- The body-side half of a toy dog's right hind leg; it joins the hip and carries the wheel's gears.
- Datum: the hip axis at the joint with the outer half; mm down, back and out.
- Hip hub: 14.85 mm across, ending at -2.3 out, with two flutes 4.6 mm wide on the leg's line. An M2 screw draws the leg on. The body has a 21 mm ring at -6.4 out.
- A lead's plug, 3.3 by 2.2 mm, enters the hub 5.2 forward of the axis.
- Gears on 1.5 by 12 mm steel pins: at 40.6 down, 8.9 back, inner face 1.8 out; and at 49.3 down, 3.9 back, 0.9 out. A 2 mm axle turns at 56.9 down, 2.5 forward, ends at -1.8 out, and carries a 16.7 mm gear, whose teeth begin at 1.1 out and whose 5 mm hub begins at -0.4 out, and a 26 mm wheel, inner face 9.1 out.
- A 25 by 20 by 15 mm motor lies on the line from the first pin to the hip, 9.2 from the pin, 5.8 out.
- Outer half's bosses for 2.3 mm screws: 10.5 up, 5 back; 13 down, 13 forward; 40.8 down, 3.4 forward. They end at -1.6, 0 and 3.8 out.
- One leg may take 0.3 N·m. 100,000 a year.

Torque from the hip enters here, so the cup comes first. It is 3.8 mm deep and closes on the hub with hardly any play, and two keys fit the flutes' width. At 0.3 N·m each key carries 0.3 / (2 × 0.0063) = 24 N on about 8 mm², or 3 MPa, which ABS bears. The cup's floor is 1.5 mm thick, with a window for the plug. Round its mouth is a flat face 21 mm across, 0.3 mm from the body's ring, which backs the leg when it is pushed sideways.

Both gear pins and the axle's inner bearing are in this one moulding, so the gears' centre distances hardly depend on how the halves meet. The pins are pressed into 1.48 mm holes in 4 mm bosses, whose ends stop 0.05 mm under the gears. The axle turns in a plain 2.15 mm hole. Ribs hold the motor's inner side.

Under the paw's plain skin, the recess for the axle's gear would leave only about 0.2 mm of wall at the toe, which is too thin to mould soundly or to take a knock. So a pad follows the recess there. It stands 0.8 mm out from the skin at the recess's floor, for a wall of 1 mm, and ends 1 mm below that floor; the wheel's tread still reaches 3 mm beyond it.

The three closing screws start from this side, in sunk wells that face the body.

CAD program (CadQuery, mm):

```python
"""Right hind inner: x down the leg, y forward, z out, from the hip axis at the joint. The left one is built first, with y backward, and then mirrored."""

import math
import cadquery as cq


def sin(degrees):
    return math.sin(math.radians(degrees))


def cos(degrees):
    return math.cos(math.radians(degrees))


def tan(degrees):
    return math.tan(math.radians(degrees))


def polar(start, length, degrees):
    return start[0] + length * cos(degrees), start[1] + length * sin(degrees)


def bearing(a, b):
    return math.degrees(math.atan2(b[1] - a[1], b[0] - a[0]))


WALL = 2
DRAFT = 0.75
SHELL_DRAFT = 1.5
LIP_HEIGHT, LIP_INSET = 1.2, 1.05  # stepped lip between two halves
FAR = 64  # ribs and bosses run out to the wall, which lies within this
PLAY = 0.2  # between mouldings that move
TIGHT = 0.04
CLEAR_D = 2.6
WELL_D = 4.9
WELL_WALL = 1.1
SEAT = 1.5
HIND_LEG = 57
TYRE_R = 13
HIND_TOE = 2.5
HUB_Z = 21.2  # outer face of the flange of the hip hub

# The sculpted body lies along x and parts across z
ROWS = (  # its sections: x, y from, y to, height below the parting, fullness (2 is an ellipse)
    (4, -21.5, 17, 5, 2.4), (17, -19.5, 18, 6.5, 2.4), (29, -9.5, 19, 8.5, 2.8), (38, -5, 20.5, 10, 2.9),
    (44, -12, 18, 11, 3.2), (52, -15.7, 15.5, 13.5, 3.4),
)
START = (21.5, 2)  # depth and fullness of the dome before the first row
END = (15.5, 2)  # and of the dome past the last
SOFT = 2  # length over which one row blends into the next
SPLAY = 0.14  # slope of the parting along x
STEP = 2  # pitch of the net that carries the surface

HIND_Z = 31.5
HIND_SCREWS = (((-10.5, 5), -1.6), ((13, -13), 0), ((40.8, -3.4), 3.8))
WHEEL_Z = 3.3
HUB_D = 15
HUB_LENGTH = 8
HUB_FLUTE = (4.6, 3.5)
LEG_SEAT = 4.2
HUB_END_D, KEY_R, CUP_T, THRUST_RING_D = 14.85, 5.2, 1.5, 21  # a leg's keyed cup is drawn on to the hub's end, and backs on a ring on the flank
LEG_SOCKET = (4.5, 3.3, 5.5)
LEG_PLUG = (3.3, 2.2, 3)
HUB_SCREW_D = 2
MODULE = 0.5
PINION = 8
WHEEL_GEAR = 32
STAGE = MODULE * (PINION + WHEEL_GEAR) / 2
PIN_D = 1.5
AXLE_D = 2
MOTOR_D, MOTOR_FLATS, MOTOR_LENGTH, MOTOR_NOSE, MOTOR_TAIL, MOTOR_GAP = 20, 15, 25, (6, 1.6), (10, 2), 9.2
THRUST = 0.05
CROWN_Z = (-4, -2.8, 1.3)
IDLER_Z = (-4.9, -1.4, 1)
FINAL_Z = (-6.2, -4.7, -1.8)
HIND_MOTOR_Z = 5.8
HIND_PIN_Z = -9
HIND_AXLE = (-7.6, 12.2)
TOE_WALL = 1  # beside and below the recess for the axle's gear, where it nears the skin
HIND_FINAL = polar((0, 0), HIND_LEG, -HIND_TOE)
HIND_IDLER = polar(HIND_FINAL, STAGE, 140)
HIND_CROWN = polar(HIND_IDLER, STAGE, 150)
MOTOR_WAY = bearing(HIND_CROWN, (0, 0))


def ramp(t, soft):
    return max(t, 0) + soft * math.log1p(math.exp(-abs(t) / soft))


def parting(x):
    return SPLAY * x


def row_at(x):
    row = ROWS[0][1:]
    for a, b in zip(ROWS, ROWS[1:]):
        share = (ramp(x - a[0], SOFT) - ramp(x - b[0], SOFT)) / (b[0] - a[0])
        row = [v + share * (q - p) for v, p, q in zip(row, a[1:], b[1:])]
    return row


def outside(x, y, z):
    """Whether a point, z from the parting, lies outside the drafted half."""
    y0, y1, high, n = row_at(x)
    first, last, half = ROWS[0][0], ROWS[-1][0], (y1 - y0) / 2
    depth, m = START if x < (first + last) / 2 else END
    plan = (abs((y - y0) / half - 1) ** m + (max(first - x, x - last, 0) / depth) ** m) ** (1 / m)
    flat = n * (1 + (half / high / 1.6) ** 4) ** 0.25
    return plan**flat + (max(z, 0) / high) ** n + flat * tan(SHELL_DRAFT) * z / half > 1


def reach(start, way, far):
    """Where a line from inside meets the skin."""
    near = 0
    for _ in range(20):
        t = (near + far) / 2
        x, y, z = (a + t * b for a, b in zip(start, way))
        near, far = (near, t) if outside(x, y, z) else (t, far)
    return cq.Vector(x, y, parting(x) - z)


def skin_point(along, turn):
    """The point so far along the body's crest, and so many degrees to one side of it."""
    before, after = ramp(ROWS[0][0] - along, 3), ramp(along - ROWS[-1][0], 3)
    x = along + before - after
    y0, y1, high, _ = row_at(x)
    a, b = math.tan((after / END[0] - before / START[0]) / 2), tan(turn / 2)
    deep = (after * END[0] + before * START[0]) / (after + before)
    return reach((x, (y0 + y1) / 2, 0), (2 * a * deep, b * (y1 - y0), (1 - a * a - b * b) * high), 2.5)


def net():
    """Points over one half of a body, and a little way past its parting."""
    wrap = math.pi / 2 + math.atan(4 / min(row[3] for row in ROWS))
    first, last = ROWS[0][0] - wrap * START[0], ROWS[-1][0] + wrap * END[0]
    n, m = round((last - first) / STEP), round(wrap * max(row[2] - row[1] for row in ROWS) / STEP)
    return [[
        skin_point(first + (last - first) * i / n, math.degrees(wrap) * (2 * j / m - 1)) for j in range(m + 1)
    ] for i in range(n + 1)]


NET = net()


def above(side, lift):
    """All that lies on one side of the parting, from lift on."""
    ends = [(x, parting(x) + side * lift) for x in (-110, 130)]
    return (
        cq.Workplane("XZ", origin=(0, 100, 0))
        .polyline([*ends, (130, side * 200), (-110, side * 200)])
        .close()
        .extrude(200)
    )


def sculpt(wall, lift):
    """One half of a body as a solid; with wall, the room inside it."""

    def moved_in(i, j):
        near = [NET[min(max(i + a, 0), len(NET) - 1)][min(max(j + b, 0), len(NET[0]) - 1)] for a, b in ((1, 0), (-1, 0), (0, 1), (0, -1))]
        return NET[i][j] + (near[0] - near[1]).cross(near[2] - near[3]).normalized() * wall

    grid = [[moved_in(i, j) for j in range(len(NET[0]))] for i in range(len(NET))]
    surface = cq.Face.makeSplineApprox(grid, tol=0.06 if wall else 0.02, minDeg=3)
    pieces = above(-1, lift).val().split(surface).Solids()
    return cq.Workplane(obj=min(pieces, key=lambda solid: solid.Volume()))


def rim(inset):
    """An upright prism on a body's outline, moved in by inset."""
    first, last = ROWS[0][0], ROWS[-1][0]
    stations = [(first + (last - first) * k / 24, 90) for k in range(1, 24)]
    stations += [(last, 90 - 7.5 * k) for k in range(25)] + [(x, -90) for x, _ in stations[::-1]] + [(first, -90 - 7.5 * k) for k in range(25)]
    points = []
    for x, way in stations:
        y0, y1 = row_at(x)[:2]
        p = reach((x, (y0 + y1) / 2, 0), (cos(way) * (END if x == last else START)[0], sin(way) * (y1 - y0) / 2, 0), 2)
        p = cq.Vector(p.x, p.y, -FAR)
        if not points or (points[-1] - p).Length > 1.2:
            points.append(p)
    line = cq.Edge.makeSpline(points[:-1] if (points[0] - points[-1]).Length < 1.2 else points, periodic=True)
    moved = [line.positionAt(k / 90) + line.tangentAt(k / 90).cross(cq.Vector(0, 0, inset)) for k in range(90)]
    outline = cq.Wire.assembleEdges([cq.Edge.makeSpline(moved, periodic=True)])
    return cq.Workplane(obj=cq.Solid.extrudeLinear(outline, [], cq.Vector(0, 0, 2 * FAR)))


def shell(inside):
    """A half shell with its lip, and with those parts of inside (bosses, ribs) that lie within it."""
    room = sculpt(WALL, -1.7).union(above(1, LIP_HEIGHT))
    for solid in inside:
        room = room.cut(solid)
    return sculpt(0, 0).union(rim(LIP_INSET).intersect(above(1, -0.4))).cut(room)


def peg(place, root, tip, d):
    """A boss, pin or hole along z that is d across at its tip and widens to its root."""
    height = abs(tip - root)
    return cq.Workplane(obj=cq.Solid.makeCone(
        d / 2 + height * tan(DRAFT), d / 2, height, cq.Vector(*place, root), cq.Vector(0, 0, tip - root)
    ))


def bore(place, z0, z1, d):
    return cq.Workplane(obj=cq.Solid.makeCylinder(d / 2, abs(z1 - z0), cq.Vector(*place, z0), cq.Vector(0, 0, z1 - z0)))


def rib(a, b, root, tip, thickness):
    """A block along z from a to b, which widens to its root."""
    way, length = bearing(a, b), math.dist(a, b)
    wider = 2 * abs(tip - root) * tan(DRAFT)
    base = cq.Plane(((a[0] + b[0]) / 2, (a[1] + b[1]) / 2, root), (cos(way), sin(way), 0), (0, 0, 1))
    return (
        cq.Workplane(base)
        .rect(length + wider, thickness + wider)
        .workplane(offset=tip - root)
        .rect(length, thickness)
        .loft(ruled=True)
    )


def well_tubes():
    return [peg(place, -FAR, joint, WELL_D + 2 * WELL_WALL) for place, joint in HIND_SCREWS]


def wells():
    """The sunk holes in which the screws' heads lie."""
    return [peg(place, -FAR, joint - SEAT, WELL_D) for place, joint in HIND_SCREWS]


def clearances():
    return [bore(place, joint + 0.5, joint - SEAT - 0.5, CLEAR_D) for place, joint in HIND_SCREWS]


# Where a leg seats on its hub and where the hub ends, from the leg's parting
HIND_HUB = HUB_Z + LEG_SEAT - HIND_Z, HUB_Z + HUB_LENGTH - HIND_Z
LEAD_R = HUB_FLUTE[1] + 0.05 + LEG_SOCKET[1] / 2


def hub_socket(seat, end):
    """The hollow of a leg's cup, with two keys for the hub's flutes and the hole for its screw."""
    r = HUB_END_D / 2 + 0.02
    cup = (
        cq.Workplane("XZ")
        .polyline([(0, seat - 1), (r + 0.05, seat - 1), (r, end - 0.45), (r - 0.45, end), (0, end)])
        .close()
        .revolve(360, (0, 0, 0), (0, 1, 0))
    )
    for s in (1, -1):
        cup = cup.cut(rib((s * KEY_R, 0), (s * HUB_D, 0), end + 1, seat - 2, HUB_FLUTE[0] - 0.05))
    return cup.union(bore((0, 0), end - 1, end + CUP_T + 1, HUB_SCREW_D + 0.4))


def plug_window(end):
    wide, thick = (size + 0.6 for size in LEG_PLUG[:2])
    return cq.Workplane("XY").box(wide, thick, CUP_T + 2, centered=(True, True, False)).translate((0, -LEAD_R, end - 1))


def motor_cradles(root, half_width):
    middles = [polar(HIND_CROWN, MOTOR_GAP + along, MOTOR_WAY) for along in (-0.4, MOTOR_LENGTH + 0.4)]
    return [rib(polar(p, half_width, MOTOR_WAY - 90), polar(p, half_width, MOTOR_WAY + 90), root, 0, 2.4) for p in middles]


def motor_room():
    flat, rear = MOTOR_FLATS / 2 + 0.1, -MOTOR_LENGTH - 0.1
    room = (
        cq.Workplane("XZ", origin=(0, 20, 0))
        .polyline([(0, 0.2), (-flat, 0.1), (-flat, rear), (0, rear - 0.1), (flat, rear), (flat, 0.1)])
        .close()
        .extrude(40)
        .intersect(bore((0, 0), 1, rear - 1, MOTOR_D + PLAY))
        .union(bore((0, 0), 0, 2, MOTOR_NOSE[0] + 0.1))
        .union(bore((0, 0), -20, -MOTOR_LENGTH - 2.1, MOTOR_TAIL[0] + 0.1))
    )
    # The middle of the motor's front face; z along its shaft, x toward the crown gear's disc
    place = cq.Plane((*polar(HIND_CROWN, MOTOR_GAP, MOTOR_WAY), 0), (0, 0, -1), (-cos(MOTOR_WAY), -sin(MOTOR_WAY), 0))
    return cq.Workplane(obj=room.val().moved(cq.Location(place)))


def wheel_slot():
    inner = HIND_MOTOR_Z + WHEEL_Z
    return peg(HIND_FINAL, inner + 8, inner - 0.6, 2 * TYRE_R + 0.8)


def make_left_hind_inner():
    """Keyed on the hub; it holds the gears' pins and half of the motor's cradle"""
    seat, end = HIND_HUB
    drive = (0, 0, HIND_MOTOR_Z)
    train = ((HIND_CROWN, CROWN_Z), (HIND_IDLER, IDLER_Z), (HIND_FINAL, FINAL_Z))
    inside = [*motor_cradles(-FAR, 6.4), *(peg(place, -FAR, z[0] - THRUST, 4) for place, z in train)]
    inside = [solid.translate(drive) for solid in inside] + [peg((0, 0), -FAR, end + CUP_T, HUB_D + 3)]
    motor = motor_room().translate(drive)
    leg = shell([*(solid.cut(motor) for solid in inside), *well_tubes()])
    leg = leg.union(peg((0, 0), end - 0.4, seat, THRUST_RING_D))
    # Only the toe's pad is left of this disc, rooted in the outer half of the wall
    pad = peg(HIND_FINAL, 0, FINAL_Z[1] - 0.4 - TOE_WALL, MODULE * WHEEL_GEAR + 1.3 + 2 * TOE_WALL).translate(drive)
    leg = leg.union(pad.cut(sculpt(WALL / 2, -1.7)))
    leg = leg.cut(hub_socket(seat, end).union(plug_window(end)))
    for hole in (*wells(), *clearances(), wheel_slot()):
        leg = leg.cut(hole)
    leg = leg.cut(peg(HIND_FINAL, 8, FINAL_Z[1] - 0.4, MODULE * WHEEL_GEAR + 1.3).translate(drive))
    for place in (HIND_CROWN, HIND_IDLER):
        leg = leg.cut(bore(place, HIND_PIN_Z, 0, PIN_D - TIGHT / 2).translate(drive))
    return leg.cut(bore(HIND_FINAL, HIND_AXLE[0] - PLAY, 0, AXLE_D + 0.15).translate(drive))


part = make_left_hind_inner()

result = part.mirror("XZ")
```
